This gear takes the motor's speed in a robot vacuum's wheel drive and passes it on, slowed. It is the fastest mesh after the motor and the one that people would hear.
- It turns on a fixed 2 mm steel pin, between a 5 mm boss at height 0 and a stop at 6.6 mm.
- Driven by a brass pinion: 11 teeth, normal module 0.4, right-hand helix of 20 degrees, pressure angle 20 degrees, shift +0.3, centres 9.36 mm, heights -0.35 to 3.45 mm. Reduction 3 to 1.
- Drives a straight gear: 38 teeth, module 0.6, pressure angle 20 degrees, shift -0.3, centres 15.3 mm, heights 3.65 to 6.45 mm.
- Torque 45 mN m at stall; up to 2,100 rpm, both ways.
- Grease, no dust. 200,000 a year.

Noise decides the material. A hard polyester elastomer of 72 Shore D, a TPE, damps the tooth impacts better than acetal and still holds a tooth's shape. The volume pays for a mould that forms both sets of teeth in one shot; the gear has to turn as it leaves the helical cavity.

The centres give 33 helical teeth on the wheel and 13 straight ones on the pinion. The wheel is 3 mm high and the whole gear 6.3 mm, which leaves 0.3 mm of end play between the stops. Midway in that play the step is at 3.15 mm, which keeps the wheel 0.5 mm below the next gear; with the gear against its upper stop and the next gear 0.15 mm down in its own end play, 0.2 mm is left. I leave this small wheel solid, without coring.

The bore is 2.15 mm for the 2 mm pin. Three pin gates sit in wells 0.5 mm deep, outside the boss that the gear rubs on, so no scar touches it.

At stall the small teeth carry 45 mN m / 3.9 mm = 11.5 N. In this soft material that is the load to test first.

The model, in build123d:

```python
"""First gear. Its back is at z = 0, which lies 0.15 mm above the boss when the gear is midway in its end play."""

import math
from build123d import *

AXLE = (0, 0)


def polar(centre, radius, angle):
    return centre[0] + radius * math.cos(math.radians(angle)), centre[1] + radius * math.sin(math.radians(angle))


def bearing(a, b):
    return math.degrees(math.atan2(b[1] - a[1], b[0] - a[0]))


DRAFT = 1
LEAD_IN, INSIDE_RADIUS = 0.3, 0.5
MOTOR = (10.5, 53.6)
STAGES = [(0.4, 11, 33, 0.3), (0.6, 13, 38, 0.3), (0.7, 13, 33, 0.3), (0.8, 12, 32, 0.2)]
HELIX = 20  # first stage only
PRESSURE_ANGLES = (20, 20, 20, 25)  # the last stage's broad roots bear the stalled motor
THINNING = 0.06  # each gear's half of the backlash
CENTRES = [m * (z1 + z2) / 2 / math.cos(math.radians(HELIX if k == 0 else 0)) for k, (m, z1, z2, _) in enumerate(STAGES)]
FIRST_ANGLE, SECOND_ANGLE = -86, -103  # from each shaft to the next
FIRST = polar(MOTOR, CENTRES[0], FIRST_ANGLE)
SECOND = polar(FIRST, CENTRES[1], SECOND_ANGLE)
SECOND_REACH = math.dist(AXLE, SECOND)
THIRD_ANGLE = bearing(AXLE, SECOND) - math.degrees(math.acos((CENTRES[3] ** 2 + SECOND_REACH**2 - CENTRES[2] ** 2) / (2 * CENTRES[3] * SECOND_REACH)))
THIRD = polar(AXLE, CENTRES[3], THIRD_ANGLE)
FIRST_LEVELS = (-8.7, -5.7, -2.4)
PIN_PLAY = 0.15
GEAR_WEB = 1.8
GATES, GATE_D, GATE_RADII = 3, 1.1, (4.4, 6.8, 7.2, 7.4)  # each gear's ring of pin gates, outside its thrust face
GATE_WELL_D, GATE_WELL_DEPTH, GATE_STUB = 2.8, 0.5, 0.45
PINS = [(FIRST, 2, 12, -12.7), (SECOND, 2, 12, -12.5), (THIRD, 2.5, 16, -18.5)]  # place, diameter, length, level of the foot


def draw(outline, to, draft=DRAFT, mode=Mode.ADD):
    """Extrudes an outline up or down to a level, narrowing by its draft."""
    level = outline.face().center().Z
    with BuildPart() as prism:
        extrude(outline, abs(to - level), taper=draft)
        if to < level:
            mirror(about=Plane.XY.offset(level), mode=Mode.REPLACE)
    add(prism.part, mode=mode)


def cone(at, d0, z0, d1, z1, mode=Mode.ADD):
    """A round boss or hole between two diameters at two levels."""
    (z0, d0), (z1, d1) = sorted([(z0, d0), (z1, d1)])
    with Locations((*at, (z0 + z1) / 2)):
        return Cylinder(d0 / 2, z1 - z0, mode=mode) if d0 == d1 else Cone(d0 / 2, d1 / 2, z1 - z0, mode=mode)


def post(at, d, root, tip, draft=DRAFT, mode=Mode.ADD):
    return cone(at, d, root, d - 2 * abs(tip - root) * math.tan(math.radians(draft)), tip, mode)


def bore(at, d, mouth, floor, lead_in=LEAD_IN, draft=0, mode=Mode.SUBTRACT):
    """A hole from its mouth to its floor, with a chamfer at the mouth."""
    post(at, d, mouth, floor, draft, mode)
    if lead_in:
        cone(at, d + 2 * lead_in, mouth, d - 0.1 * draft, mouth + math.copysign(lead_in, floor - mouth), mode)


def pitch_radius(stage, count):
    return STAGES[stage][0] * count / 2 / math.cos(math.radians(HELIX if stage == 0 else 0))


def gear_sizes(stage, wheel):
    """Module, teeth, shift, and the radii of pitch circle, tips and roots."""
    module, count, shift = STAGES[stage][0], STAGES[stage][2 if wheel else 1], STAGES[stage][3] * (-1 if wheel else 1)
    pitch = pitch_radius(stage, count)
    return module, count, shift, pitch, pitch + module * (1 + shift), pitch - module * (1.25 - shift)


def teeth(stage, wheel, level=0):
    """Involute teeth with round roots; the first tooth lies on x."""
    module, count, shift, pitch, tip, root = gear_sizes(stage, wheel)
    transverse, slope = 2 * pitch / count, math.tan(math.radians(PRESSURE_ANGLES[stage]))
    base = pitch * math.cos(math.atan(slope * transverse / module))
    thickness = transverse * (math.pi / 2 + 2 * shift * slope) - THINNING

    def involute(radius):
        angle = math.acos(min(base / radius, 1))
        return math.tan(angle) - angle

    def half(radius):
        return math.degrees(thickness / (2 * pitch) + involute(pitch) - involute(radius))

    foot = root + 0.25 * module
    radii = [foot + (tip - foot) * k / 6 for k in range(7)]
    with BuildLine() as tooth:
        for side in (-1, 1):
            Spline([polar(AXLE, r, side * half(r)) for r in radii])
        ThreePointArc(*(polar(AXLE, tip, side * half(tip)) for side in (-1, 0, 1)))
        ThreePointArc(polar(AXLE, foot, half(foot)), polar(AXLE, root, 180 / count), polar(AXLE, foot, 360 / count - half(foot)))
    with BuildSketch(Plane.XY.offset(level)) as outline:
        make_face([edge.rotate(Axis.Z, 360 * k / count) for k in range(count) for edge in tooth.edges()])
    return outline.sketch


def twist(wheel, height):
    """Degrees that the first stage's teeth wind over a height: the pinion right-handed, its wheel left-handed."""
    return math.degrees(height * math.tan(math.radians(HELIX)) / gear_sizes(0, wheel)[3]) * (-1 if wheel else 1)


def helical(wheel, height):
    add(Solid.extrude_linear_with_rotation(teeth(0, wheel).face(), (0, 0, 0), (0, 0, height), twist(wheel, height)))


def coring(hub_d, root, face):
    """The hollow between a wheel's hub and its rim."""
    with BuildPart() as hollow:
        post(AXLE, 2 * root - 2 * GEAR_WEB, face, GEAR_WEB)
        post(AXLE, hub_d, GEAR_WEB, face, mode=Mode.SUBTRACT)
        fillet(hollow.edges().group_by(Axis.Z)[0], INSIDE_RADIUS)
    return hollow.part


def gates(stage):
    return [polar(AXLE, GATE_RADII[stage], 360 * (k + 0.25) / GATES) for k in range(GATES)]


def gate_wells(stage):
    """What is left of each gate stays below the gear's back."""
    for at in gates(stage):
        post(at, GATE_WELL_D, 0, GATE_WELL_DEPTH, 20, Mode.SUBTRACT)
        post(at, GATE_D + 0.1, GATE_WELL_DEPTH, GATE_WELL_DEPTH - GATE_STUB, 5)


stage = 0
levels = FIRST_LEVELS

face, height = (abs(level - levels[0]) for level in levels[1:])
with BuildPart() as gear:
    if stage > 0:
        draw(teeth(stage, True), face, 0)
        add(coring(2 * gear_sizes(stage + 1, False)[4] + 0.6, gear_sizes(stage, True)[5], face), mode=Mode.SUBTRACT)
    else:
        helical(True, face)
    draw(teeth(stage + 1, False, face), height, 0)
    for mouth in (0, height):
        bore(AXLE, PINS[stage][1] + PIN_PLAY, mouth, height / 2, 0.2)
    gate_wells(stage)

result = gear.part
```
